Two folding blades of a 150 mm rotor turn on posts that stand up from a hub. This plate closes the posts from above, so that the blades cannot lift off.

Datum: the rotor's axis, at the height of the posts' tops (mm).

- Posts: 3.0 diameter, 6.25 to each side of the axis, each with a hole for a 1.4 screw from above.
- Blade eyes: 7.2 diameter round the posts, their upper faces up to 0.2 below the tops.
- Motor spindle: 3.0 diameter, ending at +1.3. A screw with a 4.4 washer head pushes plate and hub down the spindle, then seats on its end and must not clamp the plate hard.
- Each blade pulls outward with 25 N at full speed; plate and hub share this.
- The user removes the plate to change a blade, after knocks on grass or walls.
- 240,000 a year.

Blade strikes and repeated removal call for a tough plastic, so the plate is moulded in nylon 6. It needs no side movement in the tool.

It is 1.3 thick, which brings its top level with the spindle's end: the washer head pushes the plate down by the edge of its hole, then seats on steel. The outline is a slot shape, 20.1 x 7.6, so it reaches past the 7.2 eyes all round and keeps them down.

The centre hole is 3.1, a free fit on the spindle, and the two screw holes are 1.6. The narrowest section is beside the centre hole: (7.6 - 3.1) x 1.3, less the chamfer, is 5.7 mm². If the plate alone had to take a blade's 25 N, the mean stress there would be 4.4 MPa, which is low for nylon. A 0.35 chamfer runs round the upper edge.

The part in build123d (millimetres):

```python
"""Hub plate."""

from build123d import *

SPINDLE = 3.0
HUB_T = 1.3
HUB_WIDE = 7.6
PIVOT = 6.25
S14 = dict(d=1.4, pilot=1.1, clear=1.6, head=2.9, boss=3.1)
PIVOTS = [(PIVOT, 0), (-PIVOT, 0)]

with BuildPart() as plate:
    with BuildSketch():
        SlotOverall(2 * PIVOT + HUB_WIDE, HUB_WIDE)
        Circle(SPINDLE / 2 + 0.05, mode=Mode.SUBTRACT)
        with Locations(*PIVOTS):
            Circle(S14["clear"] / 2, mode=Mode.SUBTRACT)
    extrude(amount=HUB_T)
    chamfer(plate.faces().sort_by(Axis.Z)[-1].outer_wire().edges(), 0.35)

result = plate.part
```
